Three arm and mast joints on an outdoor robot each need their motor housing closed at the back. The robot works in rain and mud and is hosed down, so water must stay out; the cover also comes off for service.

The housing ends in a rim, 75 mm outside and 70 mm bore, with a 0.5 mm chamfer at its mouth. Measure from the plane of that rim. Three M3 threaded posts end flush with it, equally spaced on a 56 mm circle. Inside, a 4 mm cable bends over from the circuit board into the middle of the joint. Its bend stands 3.5 mm out beyond the rim, within a 42 mm circle. Nothing else crosses the plane.

The only load is a knock from outside. Quantity: 300 a year.

Water and the cable's bend shape this cap. It is turned from 6061 bar, so the sealing spigot and its groove are cut in one set-up.

The spigot is 69.95 mm across and reaches 5 mm into the housing. Its groove, 2 mm wide and 1.2 mm deep, holds an O-ring of 1.5 mm cord, squeezed by a fifth. A radial seal doesn't depend on how hard the screws pull.

The flange is 3 mm thick, enough to sink three M3 heads. Their holes lie inside the O-ring and open into the housing, so each head must be bedded in sealant, afresh whenever the cap has been off. A flat cap would press on the cable, so the middle rises into a dome 47 mm across, with 1.5 mm walls. Inside, it gives 4 mm of height over a 44 mm circle, for a bend that needs 3.5. Raising only the middle keeps the rest low and leaves the screw heads on flat metal.

CAD program (build123d, mm):

```python
"""Motor cap."""

import math
from build123d import *

EDGE = 0.3  # broken edge of turned pieces
LEAD_IN = 0.5  # chamfer at the mouth of a seat
FIT = 0.05  # comes off a spigot or shaft that slides into its seat
CLEARANCE = {2.5: 2.9, 3: 3.4, 4: 4.5, 5: 5.5, 6: 6.6, 8: 9}
SUNK_HEAD = {3: (6.72, 1.86, 2), 4: (8.96, 2.48, 2.5)}  # ISO 10642
DOWN = (0, 0, -1)
ON_FACE = (Align.CENTER, Align.CENTER, Align.MIN)
TAIL_OD = 75
TAIL_BORE = 70
STANDOFF_PCD = 56
CAP_T = 3
CAP_SKIRT = 5
CAP_SKIRT_ID = 64
O_RING_CORD = 1.5
CAP_DOME, CAP_DOME_H, CAP_DOME_WALL = 47, 5.5, 1.5  # room for the cable to bend into the middle of the joint


def polar(r, angle):
    return r * math.cos(math.radians(angle)), r * math.sin(math.radians(angle))


def bolt_circle(count, pcd, start=0):
    return [polar(pcd / 2, start + 360 * k / count) for k in range(count)]


def level(z, points=((0, 0),)):
    return [(x, y, z) for x, y in points]


def half_section(*corners):
    """Half the section of a turned piece from (diameter, z) corners. Outer corners are broken by EDGE, or by a third number."""
    spots = [Vector(c[0] / 2, c[1]) for c in corners]
    sense = sum(a.cross(b).Z for a, b in zip(spots, spots[1:] + spots[:1]))
    points = []
    for k, (spot, corner) in enumerate(zip(spots, corners)):
        back, on = (spots[k - 1] - spot).normalized(), (spots[(k + 1) % len(spots)] - spot).normalized()
        square_outer = on.cross(back).Z * sense > 0 and abs(back.dot(on)) < 0.01 and spot.X > 0
        size = corner[2] if len(corner) > 2 else EDGE * square_outer
        points += [spot + back * size, spot + on * size] if size else [spot]
    return Face(Wire.make_polygon([(p.X, 0, p.Y) for p in points]))


def holes(d, depth, points, along=DOWN, lead_in=0):
    with Locations(*[Plane(point, z_dir=along) for point in points]):
        Cylinder(d / 2, depth, align=ON_FACE, mode=Mode.SUBTRACT)
        if lead_in:
            Cone(d / 2 + lead_in, d / 2, lead_in, align=ON_FACE, mode=Mode.SUBTRACT)


def sunk_holes(screw, depth, points, along=DOWN):
    holes(CLEARANCE[screw], depth, points, along, lead_in=(SUNK_HEAD[screw][0] - CLEARANCE[screw]) / 2)


spigot, groove, room, roof = TAIL_BORE - FIT, TAIL_BORE - 1.6 * O_RING_CORD, CAP_DOME - 2 * CAP_DOME_WALL, CAP_DOME_H - CAP_DOME_WALL
with BuildPart() as cap:
    revolve(half_section((0, CAP_DOME_H), (CAP_DOME, CAP_DOME_H, 1), (CAP_DOME, CAP_T), (TAIL_OD, CAP_T, LEAD_IN), (TAIL_OD, 0), (spigot, 0), (spigot, -1.5, 0), (groove, -1.5),
                         (groove, -3.5), (spigot, -3.5, 0), (spigot, -CAP_SKIRT), (CAP_SKIRT_ID, -CAP_SKIRT), (CAP_SKIRT_ID, 0), (room, 0), (room, roof), (0, roof)))
    sunk_holes(3, CAP_T, level(CAP_T, bolt_circle(3, STANDOFF_PCD)))

result = cap.part
```
